In the swinging head of a cap press, the pivot hub is held at two levels: by the head's floor and, higher up, by a deck. Your part is the deck.

The press cylinder pushes the head up with 2,490 N at 8 bar, 376 mm ahead of the pivot. Floor and deck take that moment as a pair of horizontal forces 67.5 mm apart, so 2,490 x 376 / 67.5 = 13.9 kN passes between hub and side walls through the deck.

From the pivot axis:
- the hub's neck is 92 mm in diameter, and the deck is lowered over it;
- the side walls' inner faces are 87 mm to each side;
- a bulkhead's rear face is 73 mm ahead, its top 66 mm above the floor, level with the deck's top;
- a removable cover's inner face is 55.5 mm behind.

An air tee, 13 mm high, is held on top by one M3 screw 66 mm ahead on the centreline. Hub, walls and bulkhead are weldable steel. Quantity: 150 a year.

The force lies in the plane of the deck, so a flat plate carries it without bending. I use 5 mm S235, laser cut and welded to hub, side walls and bulkhead.

The weakest section runs across the pivot, where the hub's hole leaves (174 − 92.3) x 5 = 408 mm². Even with the whole force on it that is 13,900 / 408 = 34 MPa. Along the two side edges, each 127 mm long, the plate sees 13,900 / (2 x 127 x 5) = 11 MPa in shear.

The plate fills the 174 mm between the walls and butts against the bulkhead. At the rear it stops 54 mm behind the pivot, 1.5 mm short of the cover, so the cover can be taken off and refitted freely.

The 92.3 mm hole drops over the hub's neck with 0.15 mm all round, close enough to weld. The tee's M3 thread is tapped straight into the plate and masked when the welded head is powder coated.

CAD program (CadQuery, mm):

```python
"""Head deck."""

import cadquery as cq

HUB_NECK = 92
HEAD_IN = 87
HEAD_REAR = 55
DECK_T = 5
BULKHEAD_Y = -73
TEE_AT = (-10, -56)
TEE_HOLE = (10, -10)
TEE_SCREW = (TEE_AT[0] + TEE_HOLE[0], TEE_AT[1] + TEE_HOLE[1])

deck = (
    cq.Workplane("XY", origin=(0, BULKHEAD_Y, 0))
    .box(2 * HEAD_IN, HEAD_REAR - 1 - BULKHEAD_Y, DECK_T, centered=(True, False, False))
    .faces(">Z")
    .workplane(origin=(0, 0, 0))
    .hole(HUB_NECK + 0.3)
    .pushPoints([TEE_SCREW])
    .hole(3)  # M3
)

result = deck
```
